We need the outer shell of a lunch box, 200,000 a year. Heights z are from the table; r runs outward from corner centres at x ±79, y ±44 mm. The lid's gasket, centred on r 15.25, needs a sealing face at z 70.7. A skirt of the lid, outer face r 13.45, reaches down inside to z 62. Eight lid stops, 7 mm long, land beside the hooks at z 61, r 17.1 to 17.9. Hooks pull up at z 58.4, 25 mm long at x ±55.5 and 15 mm at y ±25.5; a 0.38 mm barb, peaking at r 19.6, needs something to catch behind. The flaps carrying them hang at r 21.15, and the long ones bow inward between their hooks. Two tubs stand inside, together 184.5 x 114 mm and 55 high. Stops bring 50 N, hooks 50 N; food is at -20 to 100 °C.

The shell must seal at its top edge and latch below it, so I keep the two apart. It is injection moulded in PP with a 1.5 mm wall and 1.5° of draft. The parting line runs at the ledge's edge, so none crosses the sealing rim, which is 1.95 mm wide with both edges rounded.

The ledge, 1.5 mm thick, has its top at z 61 for the stops. With the load evenly shared, each brings 6.25 N about 2 mm out from the wall, or 5 MPa. A bead hangs 1.1 mm under its outer edge; its inner face at r 20.1 holds the barbs. On the long sides the ledge is cut back 1.8 mm over 78 mm, which gives the flaps room to bow and stops 4 mm short of the hooks.

The floor's top is at z 4.5, so the tubs end 2.5 mm below the skirt. A 3 mm foot ring keeps the gate's stub off the table.

CAD program (FreeCAD, mm):

```python
"""Body."""

import math

import FreeCAD as App
import Part
from FreeCAD import Vector

CORNER_X, CORNER_Y = 79, 44
WALL = 1.5
ROUND, SMALL_ROUND = 0.8, 0.4
LEAN = 0.1  # draft over the height of a rim
LAP = 0.1  # where one feature runs into or past another
DRAFT = 1.5
FOOT_R, FOOT_H, FOOT_W = 13.9, 3, 1
FLOOR_Z = FOOT_H + WALL
LEDGE_R, LEDGE_Z = 21, 61
BEAD_R, BEAD_Z = 20.1, 58.4  # catch bead under the ledge's edge
BEAD_FLAT, BEAD_ROUND, BEAD_LEAD = 0.35, 0.25, 0.55  # its tip, and the height of its lead-in
RELIEF_R, RELIEF_L, RELIEF_SLOPE = 19.2, 78, 30  # the ledge is cut back between each long flap's hooks
MOUTH_R = 16.2
GROOVE_Z = 73.2
GASKET_D = 3.5
SQUEEZE = 1  # by the body's rim when latched
MOUTH_Z = GROOVE_Z - GASKET_D + SQUEEZE


def rounded_face(points):
    """A face in the XZ plane from (r, z, rounding radius) corners."""
    corners = [Vector(r, 0, z) for r, z, _ in points]
    starts, ends, arcs = [], [], []
    for i, (_, _, radius) in enumerate(points):
        p = corners[i]
        if not radius:
            starts.append(p)
            ends.append(p)
            arcs.append(None)
            continue
        a = (corners[i - 1] - p).normalize()
        b = (corners[(i + 1) % len(corners)] - p).normalize()
        half = a.getAngle(b) / 2
        length = radius / math.tan(half)
        middle = p + (a + b).normalize() * (radius / math.sin(half) - radius)
        starts.append(p + a * length)
        ends.append(p + b * length)
        arcs.append(Part.Arc(starts[i], middle, ends[i]).toShape())

    edges = []
    for i, arc in enumerate(arcs):
        edges.append(Part.LineSegment(ends[i - 1], starts[i]).toShape())
        if arc:
            edges.append(arc)
    return Part.Face(Part.Wire(edges))


def ring(section):
    """A section drawn as (r, z), swept all round the box."""
    corners = [
        Vector(CORNER_X, CORNER_Y, 0),
        Vector(-CORNER_X, CORNER_Y, 0),
        Vector(-CORNER_X, -CORNER_Y, 0),
        Vector(CORNER_X, -CORNER_Y, 0),
    ]
    parts = []
    for i, corner in enumerate(corners):
        face = section.rotated(Vector(0, 0, 0), Vector(0, 0, 1), 90 * i).translated(corner)
        parts.append(face.extrude(corners[i - 1] - corner))
        parts.append(face.revolve(corner, Vector(0, 0, 1), 90))
    return parts


under, slope = LEDGE_Z - WALL, math.tan(math.radians(DRAFT))
section = rounded_face([
    # recess inside the foot ring
    (0, FOOT_H, 0),
    (FOOT_R - FOOT_W - FOOT_H * slope, FOOT_H, SMALL_ROUND),
    (FOOT_R - FOOT_W, 0, SMALL_ROUND),
    # outer wall
    (FOOT_R, 0, SMALL_ROUND),
    (FOOT_R + under * slope, under, SMALL_ROUND),
    # bead, ledge and sealing rim
    (BEAD_R - LEAN, under, SMALL_ROUND),
    (BEAD_R, BEAD_Z, BEAD_ROUND),
    (BEAD_R + BEAD_FLAT, BEAD_Z, BEAD_ROUND),
    (LEDGE_R - LEAN / 2, BEAD_Z + BEAD_LEAD, 0),
    (LEDGE_R, LEDGE_Z, ROUND),
    (MOUTH_R + LEAN, LEDGE_Z, SMALL_ROUND),
    (MOUTH_R, MOUTH_Z, ROUND),
    # inner wall and floor
    (FOOT_R - WALL + MOUTH_Z * slope, MOUTH_Z, ROUND),
    (FOOT_R - WALL + FLOOR_Z * slope, FLOOR_Z, ROUND),
    (0, FLOOR_Z, 0),
])

floor = Part.makeBox(2 * CORNER_X, 2 * CORNER_Y, WALL, Vector(-CORNER_X, -CORNER_Y, FOOT_H))
body = floor.multiFuse(ring(section)).removeSplitter()

# room for the middle of a long flap to run ahead of its hooks
relief_run = (LEDGE_R - RELIEF_R) / math.tan(math.radians(RELIEF_SLOPE))
relief_points = [
    Vector(-RELIEF_L / 2, -CORNER_Y - LEDGE_R, LEDGE_Z),
    Vector(RELIEF_L / 2, -CORNER_Y - LEDGE_R, LEDGE_Z),
    Vector(RELIEF_L / 2 - relief_run, -CORNER_Y - RELIEF_R, LEDGE_Z),
    Vector(-RELIEF_L / 2 + relief_run, -CORNER_Y - RELIEF_R, LEDGE_Z),
]
relief = Part.Face(Part.makePolygon([*relief_points, relief_points[0]])).extrude(
    Vector(0, 0, BEAD_Z - LEDGE_Z - LAP)
)
body = body.cut(relief).cut(relief.mirror(Vector(0, 0, 0), Vector(0, 1, 0)))

result = body
Part.show(result)
```
